Gloved fingers press seven switches on a robot's wrist through this part, which also covers the gaps around the keys. It is wiped with alcohol. 1,000 a year.

Datum: centre of the bezel's back face; x and y in that face, depth toward the board, mm.
- Bezel: 2.2 thick, 60.4 across inside. Holes: 26.6 at (0, -6), and 9.6 at (-15, 15), (0, 20) and (15, 15).
- Three posts, about 5.1 across, stand behind it at (±26, 0) and (0, -26).
- Circuit board: 8.5 deep, screwed to the posts.
- Switches up to 2 high on the board: four at 8 mm round (0, -6), on the x and y directions, and one behind each small hole.
- Free board surface at (±19, -17) and (±9, 25).
- Keys must be felt without looking, and return by themselves.

One silicone moulding does the work of four keys, their springs and a dust cover, and it stands the alcohol. A 1.2 mm mat, 59.6 mm across, lies against the bezel's back and flexes when a key is pressed.

The keys are 25.8 and 8.8 mm across at the top, about 0.4 mm clear of their holes all round. They stand 1.2 mm proud of the bezel, so a glove finds them.

Behind the mat, seven stems end 2.2 mm above the board, just short of the switches. The large key has four, so that pressing its edge works one direction. Four longer feet reach the board itself and hold the mat forward between the keys.

The three holes are 4.9 mm, slightly under the posts, so the mat stays put while the board is screwed on. Keys taper by 1.5° and stems by 5°, so the mat pulls straight out of a two-part mould.

The model, in CadQuery:

```python
"""Keypad. z runs toward the board, and the bezel's back face lies at z = 0.5: each z is the depth plus 0.5."""

import math
import cadquery as cq

SEAM = 1  # the bezel's back face lies at half of this
KEYS = ((0, -6, 26), (-15, 15, 9), (0, 20, 9), (15, 15, 9))  # x, y, diameter
KEYPAD_FEET = ((19, -17), (-19, -17), (9, 25), (-9, 25))
KEYPAD_POSTS = ((26, 0), (-26, 0), (0, -26))
KEYPAD_DEPTH = 9
KEYPAD_SEAT = 64


def polar(r, angle):
    return r * math.cos(math.radians(angle)), r * math.sin(math.radians(angle))


def peg(d, start, end, draft=1.5):
    """A boss or a well that widens from start to end."""
    way = cq.Vector(*end) - cq.Vector(*start)
    return cq.Solid.makeCone(d / 2, d / 2 + way.Length * math.tan(math.radians(draft)), way.Length, cq.Vector(*start), way)


KEY_SWITCHES = [(KEYS[0][0] + x, KEYS[0][1] + y) for x, y in (polar(8, 90 * k) for k in range(4))] + [key[:2] for key in KEYS[1:]]

face = SEAM / 2
mat = (
    cq.Workplane("XY", origin=(0, 0, face))
    .circle(KEYPAD_SEAT / 2 - 2.2)
    .pushPoints(KEYPAD_POSTS)
    .circle(2.45)
    .extrude(1.2)
)
for x, y, d in KEYS:
    mat = mat.union(peg(d - 0.2, (x, y, face - 3.4), (x, y, face + 0.5)))
for x, y in KEY_SWITCHES:  # stems that press the switches
    mat = mat.union(peg(3, (x, y, KEYPAD_DEPTH - 2.2), (x, y, face + 0.5), 5))
for x, y in KEYPAD_FEET:
    mat = mat.union(peg(3, (x, y, KEYPAD_DEPTH), (x, y, face + 0.5), 5))

result = mat
```
